We need the lower cover of a ball-throwing machine: 6,000 a year, used outdoors. Datum: centre plane x 0, axle y 0, nose toward −y, z from the ground.

- Steel chassis rests inside at z 61; M5 screws at (±120, −250).
- M10 feet at (±117, −352). They and the axle carry the machine.
- Battery, 151 x 94, enters from below at y −54. Its hatch bears at z 58, M5 screws at (±88, −94 and −14).
- Aiming drive hangs to z 35 at y −228 (gear radius 84) and to z 44 at y −132 (radius 21).
- Axle at z 97 with 16 mm spacers; tyres 194 mm across, from x ±143 outward.
- Upper shell, 3 mm thick, laps outside. M4 screws each side at z 126, 154 and 246, into brass inserts pressed into 6 mm holes in the tray.
- Handle bracket: M5 at x ±32, z 120, rear. Service cover, 86 wide, starts at z 150.

Rainwater must not collect.

This is a large cover with many openings and little load, so I mould it in PC-ABS with a 3 mm wall, which takes knocks better than ABS. The cavity lies below and the walls lean 1.6°, so the tray draws straight out.

The main floor is at z 58, which puts its inside at the chassis face. Only under the aiming drive does it drop, to z 30. That leaves about 2 mm under the lowest screw head without lowering the whole floor. Four 6 mm holes drain this belly, its lowest place. The main floor round it is level, though: without drains of its own, water beside the chassis would stand there until it spread to the belly or the battery. Four more 6 mm holes, at (±122, 20) and (±150, −290), let it out.

Wheel arches of 120 mm radius leave 23 mm round the tyres. The rim follows the shell's edge 17 mm higher, which makes the lap, with 0.4 mm or more between the walls. A 90 mm notch clears the service cover.

Holes in the side walls lie across the draw. They are drilled in a jig, which saves slides. At the brief's z 126 the front pair would leave only about 1.5 mm below the rim, which a pressed-in insert can split. I put it at z 122, which leaves 5.5 mm, and ask the shell's designer to lower the shell's front pair by the same 4 mm. Each flank also has three scallops.

CAD program (CadQuery, mm):

```python
"""Base tray."""

import math
import cadquery as cq
from cadquery import Vector

WALL = 3
DRAFT = math.tan(math.radians(1.2))
FLAT_BACK = 86  # half the width of the flat back
BACK_Y, BACK_LEAN = 66.5, 1.5 / 80  # the shell's back at its lowest plan, and its lean
SHELL_PLANS = tuple((z, nose, half, wide, BACK_Y - (z - 130) * BACK_LEAN, n) for z, nose, half, wide, n in (
    (130, -451, 195, -114, 3.2), (210, -425, 191, -106, 2.85), (290, -383, 183, -97, 2.5), (370, -322, 172, -89, 2.25), (450, -245, 158, -81, 2.15)))
SHELL = (SHELL_PLANS, 2.8)
SKIRT_LINE = (136, 138, 141, 143, 144, 148, 165, 202, 243, 261, 263, 261, 261)
BAND = 4
SEAM = ((-470, 112), (-390, 116), (-320, 119), (-262, 124), (-212, 137), (-166, 160), (-119, 193), (-70, 224), (-20, 236), (30, 237), (90, 237))
NOTCH_HALF = 45
NOTCH_FOOT = 146
TRAY_Z, TRAY_EDGE, TRAY_LAP, TRAY_GAP, TRAY_LEAN = 58, 15, 17, 0.4, math.tan(math.radians(1.6))
BELLY_Z, BELLY_HALF, BELLY_FRONT, BELLY_BACK = 30, 88, -396, -118
DRAIN_D, DRAINS = 6, [(s * 70, y) for s in (-1, 1) for y in (-360, -140)]  # in the belly's floor
FLOOR_DRAINS = [(s * x, y) for s in (-1, 1) for x, y in ((122, 20), (150, -290))]  # in the main floor, beside the chassis
ARCH_R, ARCH_X, ARCH_FLARE = 120, 139, 125
SCALLOP_SHARES, SCALLOP_R, SCALLOP_DEPTH, SCALLOP_Z = (0.272, 0.349, 0.423), 18, 11, 82
SEAM_SCREWS = ((0.135, 122), (0.524, 154), (0.975, 246))  # share of the way round, height
STATIONS = 48
WHEEL_R = 97
SPACER_D = 16
FOOT_X, FOOT_Y = 117, -352
OUTER_TUBE = (27, 21, 1.2, 3.5, 109, 440)
BRACKET_H = 30
LIP_T = 4
BRACKET_SCREW_X = 32
LOWER_SCREW_Z = OUTER_TUBE[4] - LIP_T + BRACKET_H / 2
TRAY_SCREWS, HATCH_SCREWS = [(s * 120, -250) for s in (-1, 1)], [(s * 88, y) for y in (-94, -14) for s in (-1, 1)]
INSERT_D = 6
BATTERY = (151, 94, 65)
BATTERY_Y = -54


def plan_at(skin, z):
    """The plan at any height, on one smooth curve through the listed plans."""
    plans = skin[0]
    weights = [math.prod((z - q[0]) / (p[0] - q[0]) for q in plans if q is not p) for p in plans]
    return [sum(w * p[k] for w, p in zip(weights, plans)) for k in range(1, 6)]


def plan_point(skin, z, turn):
    """A point of the +x side: turn 0 is the nose, 90 the widest place, 180 the edge of the flat back."""
    nose, half, wide, back, n = plan_at(skin, z)
    s, c = abs(math.sin(math.radians(turn))), abs(math.cos(math.radians(turn)))
    x0, y1, n = (0, nose, n) if turn <= 90 else (FLAT_BACK, back, skin[1])
    r = (s ** n + c ** n) ** (-1 / n)
    return x0 + (half - x0) * r * s, wide + (y1 - wide) * r * c


def surface(skin, share, z):
    """The place at that share of the way round, the level outward direction there, and how far the wall moves out for each mm up."""
    fine = [plan_point(skin, z, turn) for turn in range(0, 181, 3)]
    run = [0]
    for a, b in zip(fine, fine[1:]):
        run.append(run[-1] + math.dist(a, b))
    k = min(sum(r <= share * run[-1] for r in run), len(run) - 1)
    turn = 3 * (k - (run[k] - share * run[-1]) / (run[k] - run[k - 1]))
    (x, y), a, b = (plan_point(skin, z, turn + d) for d in (0, -0.1, 0.1))
    out = Vector(b[1] - a[1], a[0] - b[0], 0).normalized() if 0 < share < 1 else Vector(0, 2 * share - 1, 0)
    return Vector(x, y, z), out, (Vector(*plan_point(skin, z + 1, turn), 0) - Vector(x, y, 0)).dot(out)


def along(line, share):
    """A ridge's height at that share of the way round, and its slope."""
    at = share * (len(line) - 1)
    k = min(int(at), len(line) - 2)
    a, b, c, d = (line[1], *line, line[-2])[k:k + 4]
    t, p, q, r = at - k, (c - a) / 2, a - 2.5 * b + 2 * c - d / 2, 1.5 * (b - c) + (d - a) / 2
    return b + t * (p + t * (q + t * r)), (p + t * (2 * q + 3 * r * t)) / 55


SHARES = [k / STATIONS for k in range(STATIONS + 1)]


def level(skin, line, shift, out):
    """(height, offset) all round, shift above a ridge."""
    row = []
    for share in SHARES:
        z, slope = along(line, share)
        lean = abs(surface(skin, share, z)[2])
        row.append((z + shift * math.hypot(1, slope) / math.hypot(1, lean), out))
    return row


def ring(skin, row):
    return [p + n * out for share, (z, out) in zip(SHARES, row) for p, n, _ in [surface(skin, share, z)]]


def outward(points):
    return [Vector(0, -1, 0), *(Vector(b.y - a.y, a.x - b.x, 0).normalized() for a, b in zip(points, points[2:])), Vector(0, 1, 0)]


def dropped(points, z, out=0, lean=0):
    """A ring carried straight to the height z and moved out; lean: how far it moves out for each mm up."""
    return [Vector(p.x, p.y, z) + n * (out + lean * (z - p.z)) for p, n in zip(points, outward(points))]


def bow(points):
    """The curve round both sides and the nose, open at the flat back."""
    whole = [Vector(-p.x, p.y, p.z) for p in points[:0:-1]] + points
    return cq.Edge.makeSpline(whole, parameters=list(range(len(whole))))


def hoop(points):
    curve = bow(points)
    return cq.Wire.assembleEdges([curve, cq.Edge.makeLine(curve.endPoint(), curve.startPoint())])


def sculpt(bands):
    """A solid through bands of rings; a single ring is joined straight to the one before."""
    faces, last = [], None
    for rings in bands:
        rings = [last, *rings] if len(rings) == 1 else rings
        band = cq.Solid.makeLoft([hoop(r) for r in rings], len(rings) == 2)
        faces += [f for f in band.Faces() if f.BoundingBox().zlen > 1]  # without the level ends
        last = rings[-1]
    ends = [cq.Face.makeFromWires(hoop(r)) for r in (bands[0][0], last)]
    return cq.Solid.makeSolid(cq.Shell.makeShell([ends[0], *faces, ends[1]])).fix()


def under(edge, lift=0):
    """All that lies under an edge given from the side."""
    points = [(y, z + lift) for y, z in edge]
    return (
        cq.Workplane("YZ")
        .spline(points)
        .lineTo(400, points[-1][1])
        .lineTo(400, -200)
        .lineTo(-700, -200)
        .lineTo(-700, points[0][1])
        .close()
        .extrude(400, both=True)
    )


def tapered(origin, width, height, radius, length, lean):
    """A rounded upright bar, which grows by lean a side for each mm."""
    foot, top = (
        cq.Sketch().rect(width + 2 * lean * at, height + 2 * lean * at).vertices().fillet(radius + lean * at)
        for at in (0, length)
    )
    return cq.Workplane("XY", origin=origin).placeSketch(foot, top.moved(cq.Location(Vector(0, 0, length)))).loft(ruled=True).val()


def cone(x, y, z0, z1, d0, d1):
    return cq.Solid.makeCone(d0 / 2, d1 / 2, z1 - z0, Vector(x, y, z0), Vector(0, 0, 1))


def rod(at, way, d, length):
    return cq.Solid.makeCylinder(d / 2, length, at, way)


def both_sides(shapes):
    return [*shapes, *(s.mirror("YZ") for s in shapes)]


def back_y(z):
    return BACK_Y - (z - SHELL_PLANS[0][0]) * BACK_LEAN


SKIRT_RING = ring(SHELL, level(SHELL, SKIRT_LINE, -4, BAND))


def on_skirt(share, z, out=0, lean=-DRAFT):
    """A place on the skirt, or on the tray's wall inside it, and the outward direction."""
    curve = bow(dropped(SKIRT_RING, z, out, lean))
    at = curve.positionAt(STATIONS * (1 + share), mode="parameter")
    way = curve.tangentAt(STATIONS * (1 + share), mode="parameter")
    return at, Vector(way.y, -way.x, 0)


def seam_holes(d):
    """Radial holes for the screws round the seam: (place on the skirt, outward direction, diameter)."""
    return [(Vector(s * at.x, at.y, at.z), Vector(s * out.x, out.y, 0), d) for share, z in SEAM_SCREWS for at, out in [on_skirt(share, z)] for s in (-1, 1)]


def bracket_holes(z):
    return [(Vector(s * BRACKET_SCREW_X, back_y(z), z), Vector(0, 1, 0), 5.5) for s in (-1, 1)]


def tray_holes():
    return seam_holes(INSERT_D) + bracket_holes(LOWER_SCREW_Z) + [(Vector(s * (ARCH_X + 4), 0, WHEEL_R), Vector(s, 0, 0), SPACER_D + 1) for s in (-1, 1)]


def wheel_arch(grow):
    """The room for the +x transport wheel."""
    r, flare_r, slant = ARCH_R + grow, ARCH_FLARE - grow, math.radians(14)
    top = WHEEL_R + r
    start = (-r * math.cos(slant), WHEEL_R + r * math.sin(slant))
    middle = math.radians(90 + 38)
    hub = (start[0] - flare_r * math.cos(slant), start[1] + flare_r * math.sin(slant))
    flare_middle, flare_end = (
        (hub[0] + flare_r * math.cos(slant + a), hub[1] - flare_r * math.sin(slant + a))
        for a in (math.radians(24), math.radians(48))
    )
    inboard = (
        cq.Workplane(cq.Plane((ARCH_X - grow, 0, WHEEL_R), (0, 1, 0), (1, 0, -DRAFT)))
        .rect(1000, 1000)
        .extrude(-50)
    )
    return (
        cq.Workplane("YZ", origin=(ARCH_X - 10, 0, 0))
        .moveTo(110, top)
        .lineTo(110, 0)
        .lineTo(flare_end[0], 0)
        .lineTo(*flare_end)
        .threePointArc(flare_middle, start)
        .threePointArc((r * math.cos(middle), WHEEL_R + r * math.sin(middle)), (0, top))
        .close()
        .extrude(100)
        .cut(inboard)
        .faces("<X")
        .edges()
        .filter(lambda e: e.Center().z > 40 and e.Center().y < 100)
        .fillet(6 + grow)
        .val()
    )


def scallop(share, grow):
    at, out = on_skirt(share, SCALLOP_Z, -WALL - TRAY_GAP, TRAY_LEAN)
    r, slant, middle = SCALLOP_R + grow, math.radians(3), math.radians(46.5)
    start = (r * math.cos(slant), r * math.sin(slant))
    return (
        cq.Workplane(cq.Plane(at + out * (SCALLOP_R - SCALLOP_DEPTH), out, out.cross(Vector(0, 0, 1))))
        .moveTo(0, r)
        .threePointArc((r * math.cos(middle), r * math.sin(middle)), start)
        .lineTo(start[0] + 40 * math.tan(slant), start[1] - 40)
        .lineTo(0, start[1] - 40)
        .close()
        .revolve(360, (0, 0, 0), (0, 1, 0))
        .val()
    )


def belly(wall):
    """The shallow pan in the floor that the aiming drive hangs into."""
    plans = []
    for z, grow in ((BELLY_Z + wall, -wall * 0.6), (TRAY_Z + 2 + wall, 15 - wall * 0.6)):
        half, front, back = BELLY_HALF + grow, BELLY_FRONT - grow, BELLY_BACK + grow
        plan = (
            cq.Sketch()
            .arc((-half, front + 22), (0, front), (half, front + 22))
            .segment((half, front + 22), (half, back))
            .segment((half, back), (-half, back))
            .segment((-half, back), (-half, front + 22))
            .assemble()
            .vertices()
            .fillet(14 + grow)
        )
        plans.append(plan.moved(cq.Location(Vector(0, 0, z))))
    return cq.Workplane("XY").placeSketch(*plans).loft(ruled=True).val()


def tray_body(wall=0):
    """The tray's outside, or with wall the room inside it."""
    side = lambda z, out=0: dropped(SKIRT_RING, z, out - WALL - TRAY_GAP - wall, TRAY_LEAN)
    r, foot = TRAY_EDGE - wall, TRAY_Z + TRAY_EDGE
    edge = [side(foot - r * math.cos(a), r * (math.sin(a) - 1)) for a in map(math.radians, (0, 22, 44, 66, 88))]
    hollows = both_sides([wheel_arch(wall), *(scallop(share, wall) for share in SCALLOP_SHARES)])
    return sculpt([edge, [side(290 + wall)]]).cut(*hollows).fuse(belly(wall))


def tray_notch():
    return tapered((0, 62, NOTCH_FOOT), 2 * NOTCH_HALF, 24, 1, 130, DRAFT / 2)


def tray_floor_holes():
    holes = [(x, y, 5.5) for x, y in TRAY_SCREWS + HATCH_SCREWS] + [(s * FOOT_X, FOOT_Y, 11) for s in (-1, 1)] + [(x, y, DRAIN_D) for x, y in FLOOR_DRAINS]
    battery_way = tapered((0, BATTERY_Y, TRAY_Z - 1), BATTERY[0] + 3, BATTERY[1] + 3, 4, WALL + 3, -DRAFT)
    drains = [cone(x, y, BELLY_Z - 1, BELLY_Z + WALL + 2, DRAIN_D + 0.2, DRAIN_D) for x, y in DRAINS]
    return [battery_way, *drains, *(cone(x, y, TRAY_Z - 1, TRAY_Z + WALL + 2, d + 0.2, d) for x, y, d in holes)]


tray = (
    cq.Workplane(obj=tray_body())
    .cut(cq.Workplane(obj=tray_body(WALL)))
    .intersect(under(SEAM, TRAY_LAP))
    .val()
    .cut(tray_notch(), *tray_floor_holes())
    .cut(*(rod(at + out * 5, out * -1, d, 18) for at, out, d in tray_holes()))
)

result = cq.Workplane(obj=tray.clean())
```
